This part closes the front of a tractor gearbox, carries the shafts' front ends and keeps oil from the dry clutch; 200 a year. In mm from the output shaft (x sideways, y up), ball bearings 72 across, with a snap ring 14 behind their front, sit at (0, 0), (0, 105), (90.9, 52.5) and (0, −160), each loaded with up to 9 kN and followed by a 10 wide seal or a 9 wide cap; a fixed 25 pin sits at (58.1, 136.3). Two 18 rails at (147.1, 132.8) and (113.3, 147.9) slide out ahead under 22 caps, each held by a 10 ball and a spring loaded from outside. Flanges 434 × 550, centred at y = −28, clamp it with M12 bolts at (±186, 206), (±201, 115), (±201, −140), (±186, −262), (±85, −287) and 12 dowels at (±201, −28); M12 bolts at (−85, 105) and (110, −35) hold pillars.

Everything here lies in one plane, so a flat plate serves, and no pattern is needed. S235 is enough: 9 kN on a bearing seat 72 × 14 mm is about 9 MPa.

The bearings and seals set the thickness. The snap ring rests on the rear face, which leaves 14 mm of bearing inside. With a 10 mm seal ahead of it that is 24, so the plate is 25 mm thick and each 72 mm bore runs straight through.

The outline is cut by laser, half a millimetre inside the flanges all round. Bearing bores, rail holes and dowel holes are then machined together, since they decide how the gears mesh. The fixed pin's hole is 24.96 mm, to hold it tight.

Each rail's hole opens into a 22 mm seat, 6 mm deep, for its cap. From the top edge a 10.25 mm hole runs down to each rail for ball and spring, with an M12 thread at its mouth for the screw that loads the spring.

The part in CadQuery (millimetres):

```python
"""End plate."""

import math
import cadquery as cq

END_T = 25
CASE_MID = -28
FLANGE = (434, 550, 70)
CASE_BOLTS = [(side * x, y) for x, y in ((186, 206), (201, 115), (201, -140), (186, -262), (85, -287)) for side in (1, -1)]
MODULE = 3
CENTRES = 105
SPEEDS = {"First": (22, 48, 130), "Second": (27, 43, 220), "Third": (32, 38, 287), "Reverse": (22, 38, 377)}  # pinion, gear, place
PILLARS = [(-85, 105), (110, -35)]
IDLER = 22
DROP = (37, 43)
DROP_MODULE = 4
DROP_CENTRES = DROP_MODULE * sum(DROP) / 2
INPUT_AT, COUNTER_AT, OUTPUT_AT, DROP_AT = (0, CENTRES), (CENTRES * math.cos(math.radians(30)), CENTRES / 2), (0, 0), (0, -DROP_CENTRES)
RAIL_D = 18
FORK_REACH = 98
RAIL_ANGLES = (55, 76.8)
DETENT_PLUGS = (40, 25)
CLEAR = {3: 3.4, 4: 4.5, 5: 5.5, 6: 6.6, 8: 9, 10: 11, 12: 13.5, 16: 17.5, 20: 22}


def polar(r, angle, centre=(0, 0)):
    return centre[0] + r * math.cos(math.radians(angle)), centre[1] + r * math.sin(math.radians(angle))


def heading(a, b):
    return math.degrees(math.atan2(b[1] - a[1], b[0] - a[0]))


def crossing(a, ra, b, rb):
    """The point that lies ra from a and rb from b, left of the way from a to b."""
    apart = math.dist(a, b)
    return polar(ra, heading(a, b) + math.degrees(math.acos((ra * ra + apart * apart - rb * rb) / (2 * ra * apart))), a)


IDLER_AT = crossing(INPUT_AT, MODULE * (SPEEDS["Reverse"][0] + IDLER) / 2, COUNTER_AT, MODULE * (SPEEDS["Reverse"][1] + IDLER) / 2)
RAILS_AT = [polar(FORK_REACH, angle, COUNTER_AT) for angle in RAIL_ANGLES]
SHAFTS_AT = [INPUT_AT, COUNTER_AT, OUTPUT_AT, DROP_AT]
PLATE_TOP = CASE_MID + FLANGE[1] / 2 - 0.5
RAIL_CAP = (22, 6, 44)
CASE_DOWELS = [(201, CASE_MID), (-201, CASE_MID)]


def make_end_plate():  # a seal or a cap shuts each bore in front of its bearing
    plate = (
        cq.Workplane("XY", origin=(0, CASE_MID, 0))
        .box(FLANGE[0] - 1, FLANGE[1] - 1, END_T, centered=(True, True, False))
        .edges("|Z").fillet(FLANGE[2] - 0.5)
        .faces(">Z").workplane(origin=(0, 0, END_T))
        .pushPoints(SHAFTS_AT).hole(72)
        .pushPoints(RAILS_AT).hole(RAIL_D + 0.05)
        .pushPoints([IDLER_AT]).hole(24.96)
        .pushPoints(CASE_BOLTS + PILLARS).hole(CLEAR[12])
        .pushPoints(CASE_DOWELS).hole(12.01)
    )

    d, floor = RAIL_CAP[0], END_T - RAIL_CAP[1]
    seat = (  # the caps' seats end in the drill's point
        cq.Workplane("XZ")
        .polyline([(0, END_T), (d / 2, END_T), (d / 2, floor), (0, floor - 0.3 * d)]).close()
        .revolve(360, (0, 0, 0), (0, 1, 0))
    )
    for (x, y), plug in zip(RAILS_AT, DETENT_PLUGS):
        plate = plate.cut(seat.translate((x, y, 0)))
        top = cq.Workplane("XZ", origin=(x, PLATE_TOP, END_T / 2))
        plate = plate.cut(top.circle(10.25 / 2).extrude(PLATE_TOP - y))
        plate = plate.cut(top.circle(12 / 2).extrude(plug + 4))
    return plate


result = make_end_plate()
```
